Sorted blocks tip off a conveyor into lift-out bins. A folded wall closes three sides of each bin; you design what closes the bottom and the lower part of the side towards the belt.

Datum: the middle of the bin's underside, y towards the belt. The wall is 78 mm wide and 124 mm high outside, spans y = -38 to 38, and is 2 mm thick with 2 mm inside radii at its two front corners. Your part is welded into it. Blocks are 30 x 30 x 20 mm, up to 50 g, and leave an edge 120 mm above the deck, turning as they fall. At least six must stay in the bin.

The bin drops onto a perforated deck without tools and must fit only one way round. The deck has 4.5 mm holes for it at x = ±20.625, y = -10; 4 mm studs are to be pressed into your part to match. 200 a year.

Bottom and low side are one strip of 2 mm 5052-H32, laser cut and folded once. This alloy bends and welds well, and a 50 g block falling 120 mm brings only 0.06 J.

The strip is 74 mm wide, to fit between the walls. The upright side ends at 70 mm. That leaves 50 mm below the edge the blocks come from, more than a block's 36 mm diagonal over its 30 and 20 mm sides, so one that turns as it tips can swing through. Below 70 mm there are about 360 cm³, and six blocks take 108.

The two front corners are rounded by 2 mm to sit in the wall's bends, so the weld has no gap to fill.

A 3.97 mm hole takes a 4 mm stud, and a 4.97 mm hole at x = 20.625 takes a 5 mm one; both studs clinch into the sheet when pressed in. The holes are reamed, because a laser-cut hole isn't accurate enough for that. They lie 10 mm off the middle, but that alone doesn't stop a bin from going in turned round: two equal studs enter the same two deck holes with the bin 20 mm further from the belt, and its 124 mm wall then stands in the blocks' way. Turned round, the 5 mm stud can't enter the other, 4.5 mm hole, so the bin fits only one way. This departs from the brief's pair of 4 mm studs, and the deck's designer is asked to open the hole at x = 20.625 from 4.5 to 5.5 mm; without that the bin doesn't seat at all.

The part in OpenSCAD (millimetres):

```openscad
// Bin floor. Floor with a low back, over which the blocks fall in.

$fn = 96;
eps = 0.01;

PIN_D = 4;  // studs; the thicker one lets a bin seat one way only
KEY_PIN_D = 5;
PIN_HOLE = PIN_D - 0.03;
KEY_PIN_HOLE = KEY_PIN_D - 0.03;
GRID = 7.5;
BIN_W = 78;
BIN_D = 76;
BIN_T = 2;
BIN_R = 2;
BIN_BACK_H = 70;
BIN_PINS = 5.5 * GRID;
BIN_PIN_Y = -10;  // pins off the middle; two equal pins would still let a bin seat turned round
BIN_PIN_PLACES = [[-BIN_PINS / 2, BIN_PIN_Y], [BIN_PINS / 2, BIN_PIN_Y]];

BIN_FLOOR_W = BIN_W - 2 * BIN_T;
front = BIN_T - BIN_D / 2;
back = BIN_D / 2;

function arc(c, r, from, to, steps = $fn / 4) =
    [for (i = [0 : steps])
        let (a = from + (to - from) * i / steps)
        c + r * [cos(a), sin(a)]];

// The section of sheet folded up from the floor into the back.
module folded_section(start, end, height, thickness, radius) {
    bend = [end - thickness - radius, thickness + radius];
    polygon(concat(
        [[start, 0]],
        arc(bend, radius + thickness, -90, 0),
        [[end, height], [end - thickness, height]],
        arc(bend, radius, 0, -90),
        [[start, thickness]]
    ));
}

// The outline from above, with the front corners rounded.
module outline() {
    hull() {
        for (x = [-1, 1])
            translate([x * (BIN_FLOOR_W / 2 - BIN_R), front + BIN_R])
                circle(r = BIN_R);
        translate([-BIN_FLOOR_W / 2, 0])
            square([BIN_FLOOR_W, back + 1]);
    }
}

module pin_hole(place, d) {
    translate([place[0], place[1], -eps])
        cylinder(d = d, h = BIN_T + 2 * eps);
}

difference() {
    intersection() {
        rotate([90, 0, 90])
            linear_extrude(BIN_FLOOR_W + 2 * eps, center = true)
                folded_section(front - eps, back, BIN_BACK_H, BIN_T, BIN_R);
        translate([0, 0, -1])
            linear_extrude(BIN_BACK_H + 2)
                outline();
    }
    pin_hole(BIN_PIN_PLACES[0], PIN_HOLE);
    pin_hole(BIN_PIN_PLACES[1], KEY_PIN_HOLE);
}
```
